We need 300,000 undersides a year for a small quadcopter. Datum: ground under the centreline; x left, y aft, z up, mm.

The frame meets it at z 22.2, 33 to 37 wide, tail y 56.5, hips to x ±30. Bosses from above end at z 20.1: frame (±13.4, −30.8), (±14.9, 49.7), with 3.2 spigots; camera hood (±13.2, −37.5). The frame's tail screws, (±7.5, 47), are driven from below through this part's floor.

The battery, 23.4 wide, underside z 10.4, slides in from the tail to y 1. Its plug sits at y −2, z 22.8.

Rear arms pivot at (±22.4, 43.6) on 6 mm bores, undersides z 15.3, swinging from 27° aft to 84° forward. Open, their shoulders, 7 to 10.6 out at 66° aft, need a stop for 1.19 N m. Their springs have 2.56 holes at (±14.15, 19.9 and 25.9), undersides z 17.45. Folded, the front legs stand at (±31.7, 50), 10.5 thick at the seam and thinner below.

Camera trunnions, 4 mm: y −48, z 22.2. Camera board: underside z 13.5, holes (−7.8, −7.3), (7.8, −24.5). The camera's flat cable crosses the front wall at x 0, just under the seam.

Landing load: 8 N.

Almost everything here is a seat for something else, so one ABS moulding carries them all on a 0.92 mm wall. It parts at the seam, and the core comes down through the arm slots and the battery door.

Hollow posts of 5.85 mm fit the arms' bores. The arm's shoulder meets a buttress on the hip floor, cored to avoid a thick lump. At 8.8 mm from the pivot, the middle of the shoulder's face, it takes 1.19 N m / 8.8 mm = 135 N, which makes it the most heavily loaded spot.

Two floor rails carry the battery 0.1 mm below its underside and ramp down at the door; side ribs guide it. An end wall grips the plug. Ears with half-round seats take the trunnions.

Screw towers run into the side walls, and the rear pair's spigot seats fit closely because they align the arm bearings. Two feet reach the ground from a floor at z 9. Slots in the floor cool board and battery.

Four pegs hold the arms' springs. They are drawn as melted over the springs, with 3.8 mm heads; the mould must be cut from the program with `staked = False`, which gives them plain tapered tips.

The part in CadQuery (millimetres):

```python
"""Belly cover."""

import math
import cadquery as cq

WALL, PLATE, RIB = 0.92, 1, 1.1  # the shells' wall is just over the least that ABS fills; the roof over the buttress's core is thicker
DRAFT = 1.0
LEAN = 0.6  # draft of ribs, bores and the frame's walls
PLAY, SLIP, SNUG = 0.2, 0.1, 0.05  # clearance of what moves, of what is only put in, and of what locates
PILOT_D, CLEAR_D, WELL_D, BOSS_D, TOWER_D = 1.1, 1.6, 3.4, 3.4, 5.4
FOLD = 111  # the arms then lie beside the body
PIVOT = {"front": (21.5, -27.8, 47), "rear": (22.4, 43.6, 24)}  # z is the arm's top face
SPREAD = {"front": -28.5, "rear": 27}  # the open arm, from the beam
FOLD_WAY = {"front": 1, "rear": -1}
ROOT_WIDTH = 10
ROOT_TOP = -2
ROOT_BOTTOM = -8.7
EYE_D = 6
PIVOT_PLAY = 0.15
POST_HEIGHT = 3.2
STOP_ANGLE, STOP_RADII, STOP_END = 39, (7, 10.6), 14  # the shoulder that stops an open rear arm; its face points at the pivot
LEAF_Z = -5.35
LEAF_FOOT, LEAF_PEG_X, LEAF_PEGS, LEAF_PEG_D = (4.4, 2.4), 8.25, (-17.7, -23.7), 2.6
BELLY_Z = 9
RIM_Z = 38.1
SEAM_Z = PIVOT["rear"][2] + ROOT_TOP + PLAY
HIP_FLOOR_Z = PIVOT["rear"][2] + ROOT_BOTTOM - PLAY
BELLY_BEVEL = 2.2
BELLY_FRONT = -40.7
TAIL_Y = 56.5
FLANK = [(17.3, -15), (17.7, 24), (18.7, 38), (18.3, 51.5), (13.8, TAIL_Y)]
NOSE_HALF_WIDTH = 16.7
HIP = [(15, 30.2), (30, 31.6), (27.4, 45.5), (20.6, 54.6), (15, 54.6)]
HIP_RADIUS = 2
STAKE_RIM = 0.6
STAKE_HEIGHT = 0.6
TAIL_SCREW = (7.5, 47)
BELLY_SCREWS, HOOD_SCREW, TOWER_Z = [(13.4, -30.8), (14.9, 49.7)], (13.2, -37.5), 19.2
SPIGOT_D = 3.2
SPIGOT_LENGTH = 1.2
REAR_STOP_Y = (49.2, 51.4)  # a rib behind the buttress that stops an open rear arm
BUTTRESS_CORE_AT, BUTTRESS_CORE_D = (24, 52.4), 1.8
FOOT_X, FOOT_Y, FOOT_THICK = 12.8, (30, 46), 1.8
GRILLE_SLOT, GRILLE_PITCH, GRILLES = 1.8, 3.2, [(-30, -8), (4, 22), (24.5, 43)]
CAMERA_Y = -48
TRUNNION_D = 4
KNOB_X = (14, 17.6)
EAR_X = (10.8, 13.6)
EAR_RADIUS = 5.4
RIBBON_Y = -3.8
BATTERY_WIDTH, BATTERY_Y, BATTERY_Z = 23.4, (1, 59), (10.4, 25.8)
GUIDE_RAMP = 5
RAIL_END = 54.4
BOARD_THICK = 0.8
CHARGE_Z = 20.4
SOCKET = (7, 5.5, 3.2)
PLUG = (8.4, 5, 4.6)
PLUG_Y = -2
CAMERA_BOARD_AT = (0, -20.5, 13.5)
CAMERA_BOARD_HOLES = [(-7.8, 13.2), (7.8, -4)]


def polar(radius, angle, origin=(0, 0)):
    return origin[0] + radius * math.cos(math.radians(angle)), origin[1] + radius * math.sin(math.radians(angle))


def slope(height, angle=DRAFT):
    return abs(height) * math.tan(math.radians(angle))


def both_sides(half):
    """A whole outline from its +x half."""
    return [*half, *((-x, y) for x, y in reversed(half) if x)]


def mirrored(*points):
    return [(side * x, y) for x, y in points for side in (1, -1)]


def pair(solid):
    return solid.mirror("YZ", union=True)


def drawn_in(points, inset):
    """A polygon's corners, drawn in by inset."""
    before, after = [points[-1], *points[:-1]], [*points[1:], points[0]]
    if sum(a[0] * b[1] - a[1] * b[0] for a, b in zip(points, after)) < 0:
        inset = -inset
    corners = []
    for (x0, y0), (x1, y1), (x2, y2) in zip(before, points, after):
        a, b = math.atan2(y1 - y0, x1 - x0), math.atan2(y2 - y1, x2 - x1)
        reach, way = inset / math.cos((b - a) / 2), (a + b + math.pi) / 2
        corners.append((x1 + reach * math.cos(way), y1 + reach * math.sin(way)))
    return corners


def span(x0, x1, y0, y1):
    return [(x0, y0), (x1, y0), (x1, y1), (x0, y1)]


def oblong(width, length, x, y):
    return span(x - width / 2, x + width / 2, y - length / 2, y + length / 2)


def drafted(points, z0, z1, angle=DRAFT):
    """The polygon extruded from z0, where it has its size, to z1, narrowing by the draft angle."""
    base = [(x, y, z0) for x, y in points]
    end = [(x, y, z1) for x, y in drawn_in(points, slope(z1 - z0, angle))]
    walls = [(a, b, d, c) for a, b, c, d in zip(base, base[1:] + base[:1], end, end[1:] + end[:1])]
    faces = [
        cq.Face.makeFromWires(cq.Wire.makePolygon([cq.Vector(*p) for p in ring], close=True))
        for ring in (base, end, *walls)
    ]
    return cq.Workplane(obj=cq.Solid.makeSolid(cq.Shell.makeShell(faces)))


def turned(profile):
    """The points (r, z) revolved about z."""
    return cq.Workplane("XZ").polyline(profile).close().revolve(360, (0, 0, 0), (0, 1, 0))


def placed(solid, places):
    shape = solid.val()
    return cq.Workplane("XY").pushPoints(places).eachpoint(lambda at: shape.moved(at))


def discs(d, places, z0, z1, angle=DRAFT):
    """Round pins or bores from z0, where they have their size, to z1."""
    end = d / 2 - slope(z1 - z0, angle)
    return placed(turned([(0, z0), (d / 2, z0), (end, z1), (0, z1)]), places)


def rounded(width, length, radius, centre, z0, z1, angle):
    plan = cq.Sketch().rect(width, length).vertices().fillet(radius)
    return cq.Workplane("XY", origin=(*centre, z0)).placeSketch(plan).extrude(z1 - z0, taper=angle)


def pegs(d, places, start, end):
    """Pegs through a piece from start to end, their tips melted down to heads"""
    head, top = d + 2 * STAKE_RIM, end + STAKE_HEIGHT
    return placed(turned([(0, start), (d / 2, start), (d / 2, end), (head / 2, end), (head / 2, top), (0, top)]), places)


def tower(centre, top, out=4):
    """A screw tower that runs into the side wall."""
    return rounded(TOWER_D + out, TOWER_D, TOWER_D / 2 - PLAY, (centre[0] + out / 2, centre[1]), BELLY_Z, top, LEAN)


def leaf_places(end):
    x, y, _ = PIVOT[end]
    return [(x - LEAF_PEG_X, y + along) for along in LEAF_PEGS]


def swing(end):
    """What the root of a left arm sweeps beyond its eye, from above; its two straight edges are the stops."""
    x, y, _ = PIVOT[end]
    way, half, reach = FOLD_WAY[end], ROOT_WIDTH / 2 - 0.03, 20
    first, last = SPREAD[end], SPREAD[end] + way * FOLD
    a, b = polar(half, first - way * 90, (x, y)), polar(half, last + way * 90, (x, y))
    return [a, polar(reach, first, a), polar(1.5 * reach, (first + last) / 2, (x, y)), polar(reach, last, b), b]


def pivot_post(end):
    """The lower bearing of a left arm: a hollow post on a thrust ring"""
    x, y, z = PIVOT[end]
    seat, r = z + ROOT_BOTTOM, (EYE_D - PIVOT_PLAY) / 2
    top, neck = seat + POST_HEIGHT, r - slope(POST_HEIGHT - 0.4)
    return turned([(0, seat - 0.5), (ROOT_WIDTH / 2 - 0.6, seat - 0.5), (ROOT_WIDTH / 2 - 0.6, seat), (r, seat), (neck, top - 0.4), (neck - 0.4, top), (0, top)]).translate((x, y, 0))


def post_cores(end):
    x, y, z = PIVOT[end]
    return discs(EYE_D - 2.4, mirrored((x, y)), z + ROOT_BOTTOM - PLAY - WALL, z + ROOT_BOTTOM + POST_HEIGHT - WALL - 0.1)


def leaf_seat(end):
    return PIVOT[end][2] + LEAF_Z - LEAF_FOOT[1] / 2


def leaf_posts(end, floor):
    """Two ribbed posts for a left detent spring"""
    places = leaf_places(end)
    first, second = (drafted(oblong(5.2, RIB + 0.1, x + 0.5, y), floor, leaf_seat(end), LEAN) for x, y in places)
    return first.union(second).union(discs(LEAF_PEG_D + 0.6, places, floor, leaf_seat(end), LEAN))


def leaf_pegs(end):
    """The pegs on the posts of both detent springs"""
    return pegs(LEAF_PEG_D, mirrored(*leaf_places(end)), leaf_seat(end), leaf_seat(end) + LEAF_FOOT[1])


def tub_plan(front, inset=0.0):
    return drawn_in(both_sides([(NOSE_HALF_WIDTH, front), *FLANK]), inset)


def hip_plan(inner, inset=0.0):
    """A left hip from x = inner outward, with its front corner rounded."""
    points = drawn_in([(inner, HIP[0][1]), *HIP[1:-1], (inner, HIP[-1][1])], inset)
    return cq.Sketch().polygon([*points, points[0]]).vertices(">X").fillet(HIP_RADIUS - inset)


PLUG_Z = CHARGE_Z + BOARD_THICK + SOCKET[2] / 2


def belly_form(wall=0.0):
    """The belly cover's outer form, or the room in it."""
    inset, knee = slope(RIM_Z - SEAM_Z, LEAN) + wall, BELLY_Z + BELLY_BEVEL + wall * 0.8
    hip = (
        cq.Workplane("XY", origin=(0, 0, SEAM_Z))
        .placeSketch(hip_plan(12, wall + 0.1))
        .extrude(HIP_FLOOR_Z - WALL + wall - SEAM_Z, taper=DRAFT)
    )
    return (
        drafted(tub_plan(BELLY_FRONT, inset), SEAM_Z, knee)
        .union(drafted(tub_plan(BELLY_FRONT, inset + slope(SEAM_Z - knee)), knee, BELLY_Z + wall, 45))
        .union(pair(hip))
    )


def on_stop_plane(radius):
    """A point in the plane of the open rear left arm's stop shoulder."""
    return polar(radius, SPREAD["rear"] + STOP_ANGLE, PIVOT["rear"][:2])


def rear_buttress():
    """What the stop shoulder meets: it stands on the hip's floor, clear of the folded front leg, and is cored from below"""
    low = HIP_FLOOR_Z - WALL
    buttress = drafted(span(HIP[4][0], on_stop_plane(STOP_RADII[1])[0], PIVOT["rear"][1], HIP[4][1] - SLIP), SEAM_Z, low)
    return buttress.cut(discs(BUTTRESS_CORE_D, [BUTTRESS_CORE_AT], low, SEAM_Z - PLATE, LEAN))


def camera_board_holes():
    return [(CAMERA_BOARD_AT[0] + x, CAMERA_BOARD_AT[1] + y) for x, y in CAMERA_BOARD_HOLES]


def belly_openings():
    """Cut from above: the slots of the rear arms with room for their shoulders, the battery's door and the notch for the flat cable."""
    shoulder = [on_stop_plane(0), on_stop_plane(STOP_END), polar(STOP_END, SPREAD["rear"], PIVOT["rear"][:2])]
    slot = (
        drafted(swing("rear"), HIP_FLOOR_Z, SEAM_Z, -DRAFT)
        .union(discs(ROOT_WIDTH + 2 * PLAY, [PIVOT["rear"][:2]], HIP_FLOOR_Z, SEAM_Z, -DRAFT))
        .union(drafted(shoulder, HIP_FLOOR_Z, SEAM_Z, -DRAFT))
    )
    door = drafted(span(-BATTERY_WIDTH / 2 - 0.4, BATTERY_WIDTH / 2 + 0.4, TAIL_Y - 4, TAIL_Y + 3), SEAM_Z, BELLY_Z + WALL)
    return [pair(slot), door, drafted(span(-3.6, 3.6, BELLY_FRONT - 0.2, BELLY_FRONT + 2), SEAM_Z, SEAM_Z + RIBBON_Y - 1)]


def trunnion_seat():
    return cq.Workplane("YZ", origin=(0, CAMERA_Y, SEAM_Z)).circle((TRUNNION_D + PLAY) / 2).extrude(KNOB_X[0], both=True)


floor, rail = BELLY_Z + WALL, BATTERY_WIDTH / 2 + 0.15
screws, collar, slide = [*BELLY_SCREWS, HOOD_SCREW], TOWER_Z + WALL + SPIGOT_LENGTH, BATTERY_Z[0] - SLIP

# A battery guide whose face falls away toward its end at the door
guide = (
    cq.Workplane("YZ", origin=(9.6, 0, 0))
    .polyline([(BATTERY_Y[0] + 1, BELLY_Z), (RAIL_END, BELLY_Z), (RAIL_END, floor - SLIP), (RAIL_END - GUIDE_RAMP, slide), (BATTERY_Y[0] + 1, slide)])
    .close()
    .extrude(1)
)

room = belly_form(WALL)  # what stands in the room is left out of it
inside = [
    tower(BELLY_SCREWS[1], collar, 0.8),
    tower(BELLY_SCREWS[0], collar),
    drafted(span(HOOD_SCREW[0] - TOWER_D / 2, 20, BELLY_FRONT - 1, HOOD_SCREW[1] + TOWER_D / 2), BELLY_Z, TOWER_Z + WALL, LEAN),
    drafted(span(rail, rail + RIB, BATTERY_Y[0] + 1, BELLY_SCREWS[1][1]), BELLY_Z, BATTERY_Z[0] + 2.2, LEAN),
    guide,
    drafted(span(16.8, 20, HIP[0][1] - 1, HIP[0][1] + 4), BELLY_Z, SEAM_Z, LEAN),
    drafted(span(BELLY_SCREWS[1][0], 26, *REAR_STOP_Y), BELLY_Z, TOWER_Z + WALL, LEAN),
    leaf_posts("rear", BELLY_Z),
]
for solid in inside:
    room = room.cut(pair(solid))
room = room.cut(discs(BOSS_D + 0.2, camera_board_holes(), BELLY_Z, CAMERA_BOARD_AT[2], LEAN))
room = room.cut(discs(2, [(-x, y) for x, y in camera_board_holes()], BELLY_Z, CAMERA_BOARD_AT[2], LEAN))

ear = (
    cq.Workplane("YZ", origin=(EAR_X[0], 0, 0))
    .moveTo(CAMERA_Y - EAR_RADIUS, SEAM_Z)
    .threePointArc(polar(EAR_RADIUS, 225, (CAMERA_Y, SEAM_Z)), (CAMERA_Y, SEAM_Z - EAR_RADIUS))
    .lineTo(BELLY_FRONT + 0.8, SEAM_Z - EAR_RADIUS)
    .lineTo(BELLY_FRONT + 0.8, SEAM_Z)
    .close()
    .extrude(EAR_X[1] - EAR_X[0])
    .intersect(drafted(span(*EAR_X, CAMERA_Y - 7, BELLY_FRONT + 2), SEAM_Z, BELLY_Z))
)

foot = rounded(FOOT_THICK, FOOT_Y[1] - FOOT_Y[0], 0.6, (FOOT_X, sum(FOOT_Y) / 2), BELLY_Z, 0, 2).cut(
    cq.Workplane("YZ").polyline([(FOOT_Y[0], BELLY_Z), (FOOT_Y[0] + 7, 0), (FOOT_Y[0] - 1, 0)]).close().extrude(20)
)

part = belly_form().union(pair(rear_buttress())).cut(room)
for opening in belly_openings():
    part = part.cut(opening)
part = part.union(pair(ear)).union(pair(foot)).union(pair(pivot_post("rear")))

# End wall of the tunnel, flanged, with a notch for the waist of the battery plug
end_wall = drafted(oblong(11, 1.4, 0, PLUG_Y), floor, PLUG_Z + PLUG[2] / 2, LEAN)
flange = drafted(oblong(1.3, 4.8, 5.6, PLUG_Y + 0.2), floor, PLUG_Z + PLUG[2] / 2, LEAN)
part = part.union(end_wall.union(pair(flange)))
part = part.cut(drafted(oblong(PLUG[0] - 1.8, 3, 0, PLUG_Y), PLUG_Z + PLUG[2], PLUG_Z - PLUG[2] / 2, LEAN))

# Seats for the frame's spigots: the rear pair locates the arms' bearings, the front pair only clocks
for screw, play in zip(BELLY_SCREWS, (PLAY, SNUG)):
    part = part.cut(discs(SPIGOT_D + play, mirrored(screw), collar, TOWER_Z + WALL, LEAN))

# Screw wells, driver holes and pilots
part = (
    part.cut(trunnion_seat())
    .cut(post_cores("rear"))
    .cut(discs(WELL_D + 0.1, mirrored(*screws), BELLY_Z, TOWER_Z, LEAN))
    .cut(discs(CLEAR_D, mirrored(*screws), TOWER_Z, TOWER_Z + WALL, 0))
    .cut(discs(WELL_D + 0.2, mirrored(TAIL_SCREW), BELLY_Z, floor, 0))
    .cut(discs(PILOT_D, camera_board_holes(), CAMERA_BOARD_AT[2], floor - 0.2, 0))
)

# Cooling slots under camera board and battery
for y0, y1 in GRILLES:
    part = part.cut(
        cq.Workplane("XY", origin=(0, (y0 + y1) / 2, BELLY_Z))
        .rarray(GRILLE_PITCH, 1, 3 if y0 < 0 else 5, 1)
        .slot2D(y1 - y0, GRILLE_SLOT, 90)
        .extrude(WALL)
    )

result = part.union(leaf_pegs("rear"))
```
